Needed: the cross plate of a pallet stacker's lifting carriage, 150 a year. It ties the two sides together between the mast's rails and carries the fork sensors' wiring. Sizes are from the truck's midline and the fork's top face.

- Side plates stand against its ends, at ±347.8.
- Forks: 180 wide, 56 deep, centred at ±190. Their heel plates are welded to its rear face from ±88 outwards.
- Chain lugs are welded to its front face from ±260 outwards, 110 up; each pulls 5.3 kN.
- Load: 1,000 kg, 600 mm from the heel.
- Fully lowered, the carriage rests on two legs 88.9 wide, centred at ±190, with their tops 12 below the fork top.
- A 5 mm lead arrives from above at -238 and passes to the rear. Its junction box there has M4 screws at -238 ±31, 150 up.
- 4 mm leads return to the front and enter the forks at ±109.5, 11 below the top.
- An M18 x 1 sensor looks backwards at 0, 12 up.

One plate across the full 695.7 mm keeps both forks level under an uneven pallet. I cut it by laser from 15.88 mm S355, which welds well to the side plates and lugs, and tap it for the sensor and the junction box.

It reaches from the forks' underside to 245 mm above their top, so the chain lugs have plate above and below them. Two notches, 127 wide with R6 corners, let the legs in with 19 mm at each side. Their upper edges lie 12 mm below the fork top, so they land on the legs and act as the lower stop.

Between the heel plates a 152 x 135 window with R25 corners takes the sensor leads back to the front. It ends 12 mm short of each heel plate, which leaves room for the weld. The lead from above drops into a 20 mm slot that is open at the top, so it can be laid in without being threaded. Two 8 mm holes lead on into the forks.

The model, in FreeCAD:

```python
"""Carriage plate.

x = 0 is the truck's midline, z = 805 the fork's top face and y = 86 the plate's front face; the forks point to +y.
"""

import FreeCAD as App
import Part
from FreeCAD import Vector
from math import cos, radians, sin

T5 = 4.76
T13 = 12.7
T16 = 15.88
T19 = 19.05
SIDES = (1, -1)  # right, left
RAIL_X = 415
RAIL_WALL = 14.287
FORK_X, FORK_W, FORK_H, FORK_TOP = 190, 180, 56, 805
LEG_TOP = 78
FORK_LOW, FORK_HIGH = 90, 1610  # fork top at the two stops; the limit switch ends the lift at 1,600
LIFT = (FORK_LOW - FORK_TOP, FORK_HIGH - FORK_TOP)


def circles(d, points):
    return [Part.makeCylinder(d / 2, T16 + 2, Vector(x, FACE_Y - 1, z), BACK) for x, z in points]


def window(x0, x1, z0, z1, radius):
    box = Part.makeBox(x1 - x0, T16 + 2, z1 - z0, Vector(x0, FACE_Y - 1, z0))
    return box.makeFillet(radius, [e for e in box.Edges if e.BoundBox.YLength > T16])


def ring_of(d, angles, centre=(0, 0)):
    return [(centre[0] + d / 2 * cos(radians(a)), centre[1] + d / 2 * sin(radians(a))) for a in angles]


BACK = Vector(0, 1, 0)
MAST_ROLLER_H = 36.5
FACE_Y, FACE_X, FACE_TOP, CARRIAGE_LOW = 86, RAIL_X - RAIL_WALL - MAST_ROLLER_H - T16 - 0.5, 1050, FORK_TOP - FORK_H
HEEL = FACE_Y + T16 + T19
HEEL_X = 88
FORK_R = 9
RIB_IN = FORK_W / 2 - T5 - FORK_R - T13  # ribs, from the fork's middle
NOTCH_TOP = LEG_TOP - LIFT[0]  # here the lowered carriage rests on the legs
CONDUIT_D = 7.938
CONDUIT_LEAN = 57
CONDUIT_X, CONDUIT_Z = ring_of(2 * FORK_R - CONDUIT_D, [90 - CONDUIT_LEAN], (FORK_W / 2 - T5 - FORK_R, -T5 - FORK_R))[0]
LEAD_X, LEAD_HOLE_Z, LEAD_HOLE_D = FORK_X - CONDUIT_X, FORK_TOP + CONDUIT_Z, 8
LEAD_SLOT = (-238, 990)
JUNCTION_AT = (-238, 955)
PALLET_SENSOR_AT = (0, HEEL - 5, FORK_TOP + 12)


def leg_notch(s):
    return window(s * FORK_X - RIB_IN, s * FORK_X + RIB_IN, CARRIAGE_LOW - 10, NOTCH_TOP, 6)


def make_carriage_plate():
    plate = Part.makeBox(2 * FACE_X, T16, FACE_TOP - CARRIAGE_LOW, Vector(-FACE_X, FACE_Y, CARRIAGE_LOW))
    cuts = [leg_notch(s) for s in SIDES]
    cuts.append(window(12 - HEEL_X, HEEL_X - 12, 840, 975, 25))
    cuts.append(window(LEAD_SLOT[0] - 10, LEAD_SLOT[0] + 10, LEAD_SLOT[1], FACE_TOP + 10, 8))  # for the fork sensors' lead
    cuts += circles(LEAD_HOLE_D, [(s * LEAD_X, LEAD_HOLE_Z) for s in SIDES])
    cuts += circles(18, [PALLET_SENSOR_AT[::2]])  # M18 x 1
    cuts += circles(4, [(JUNCTION_AT[0] + s * 31, JUNCTION_AT[1]) for s in SIDES])
    return plate.cut(cuts)


result = make_carriage_plate()
Part.show(result)
```
